- Output gear of a robot vacuum cleaner's wheel drive; it turns the axle.
- Datum: the gear case's inner floor, which is flush with the inner bush. Heights run outward along the axle.
- The outer bush, 8 mm across, faces it at 8.9, standing 0.6 proud of the cover.
- Steel axle: knurled to 4.5 mm from 0.7 to 8.2, and 3.94 on both sides of that. The gear goes on from the outer end.
- Driven at 4:1 by an acetal pinion with 12 teeth, module 0.5, 20°, shift +0.3, at 15 mm; its teeth lie from 4.35 to 9.15.
- The wheel beside that pinion turns below 4.35 and leaves a radius of 4.1 round the axle.
- The case leaves a radius of 13.1 elsewhere.
- 0.2 N·m at most, 62 rpm, greased.
- 200,000 a year.

Four to one against 12 teeth makes 48. The neighbouring wheel fills the lower half of the case, so the toothed rim has to sit high, from 5.15 to 8.75. Below it runs a slim sleeve, 7.2 mm across at its end, that clears that wheel and lengthens the grip on the axle.

At 0.2 N·m the teeth carry 17 N, about 23 MPa over a face of 3.6 mm. PA6 bears that and pairs well with the acetal pinion.

The bore narrows from both ends to 4.4 mm in the middle. On the 4.5 mm knurl it is tightest there and eases toward the mouths, where a split would start. This taper also lets the core pins out. A chamfer guides the knurl in.

The gear is 8.6 mm long and floats by 0.3 between the bushes. Recesses of 1 mm on both faces leave a web of 1.6, close to the 1.4 of the sleeve and of the rim under the teeth. The hub at the outer face is thicker, 2.6, and cools last. It reaches out past the 8 mm bush to carry the gates, which feed it while it shrinks.

The model, in CadQuery:

```python
"""Axle gear. Runs between the two bushes; the outer one stands proud of the cover, as its thrust boss.

z = 0 is the gear's inner end, which lies 0.15 above the case's inner floor when the gear is midway in its float; z runs outward.
"""

import math
import cadquery as cq

DRAFT = 1
MODULE, SHIFT, BACKLASH = 0.5, 0.3, 0.1
OUTPUT = 48
GEAR_FACE = 3.6
GEAR_LENGTH = 9.2
GEAR_STEP = 0.6
AXLE_HUB_R = 5.6
AXLE_GEAR_D = 4.5


def tan(degrees):
    return math.tan(math.radians(degrees))


def polar(radius, angle):
    return radius * math.cos(math.radians(angle)), radius * math.sin(math.radians(angle))


def gear_outline(teeth, z):
    """Involute teeth, the first along +x. Wheels are shifted in and give the backlash."""
    shift, thinning = -SHIFT, BACKLASH
    pitch = MODULE * teeth / 2
    base, root, tip = pitch * math.cos(math.radians(20)), pitch + MODULE * (shift - 1.25), pitch + MODULE * (shift + 1)
    middle = (root + tip) / 2

    def involute(radius):
        pressure = math.acos(min(base / radius, 1))
        return math.tan(pressure) - pressure

    def half(radius):
        return math.degrees((MODULE * (math.pi / 2 + 2 * shift * tan(20)) - thinning) / (2 * pitch) + involute(pitch) - involute(radius))

    outline = cq.Workplane("XY", origin=(0, 0, z)).moveTo(*polar(root, -half(root)))
    for k in range(teeth):
        angle = 360 * k / teeth
        if k:
            outline = outline.lineTo(*polar(root, angle - half(root)))
        outline = (
            outline
            .threePointArc(polar(middle, angle - half(middle)), polar(tip, angle - half(tip)))
            .lineTo(*polar(tip, angle + half(tip)))
            .threePointArc(polar(middle, angle + half(middle)), polar(root, angle + half(root)))
        )
    return outline.close()


def turn(profile):
    """Revolves a profile of (radius, z) about the z axis."""
    return cq.Workplane("XZ").polyline(profile).close().revolve(360, (0, 0, 0), (0, 1, 0))


def gear_wheel(teeth, z, lower_hub_r, upper_hub_r):
    """A toothed rim from z up, with a web cored from both sides."""
    wheel = gear_outline(teeth, z).extrude(GEAR_FACE)
    rim_r = MODULE * teeth / 2 - 2.2
    for hub_r, face, floor in ((lower_hub_r, z, z + 1), (upper_hub_r, z + GEAR_FACE, z + GEAR_FACE - 1)):
        wheel = wheel.cut(turn([(hub_r, face), (hub_r + 0.1, floor), (rim_r - 0.1, floor), (rim_r, face)]))
    return wheel


top = GEAR_LENGTH - GEAR_STEP
wheel_z = top - GEAR_FACE
middle = GEAR_LENGTH / 2
bore_r = (AXLE_GEAR_D - 0.1) / 2

hub = turn([(0, 0), (3.6, 0), (3.6 + wheel_z * tan(DRAFT), wheel_z), (0, wheel_z)])

# The bore widens from the middle toward both ends
bore = turn([
    (0, 0),
    (bore_r + middle * tan(0.6), 0),
    (bore_r, middle),
    (bore_r + (top - middle) * tan(0.6), top),
    (0, top),
])
lead_in = turn([(0, 0), (bore_r + 0.35, 0), (bore_r, 0.35), (0, 0.35)])

result = gear_wheel(OUTPUT, wheel_z, 4.2, AXLE_HUB_R).union(hub).cut(bore).cut(lead_in)
```
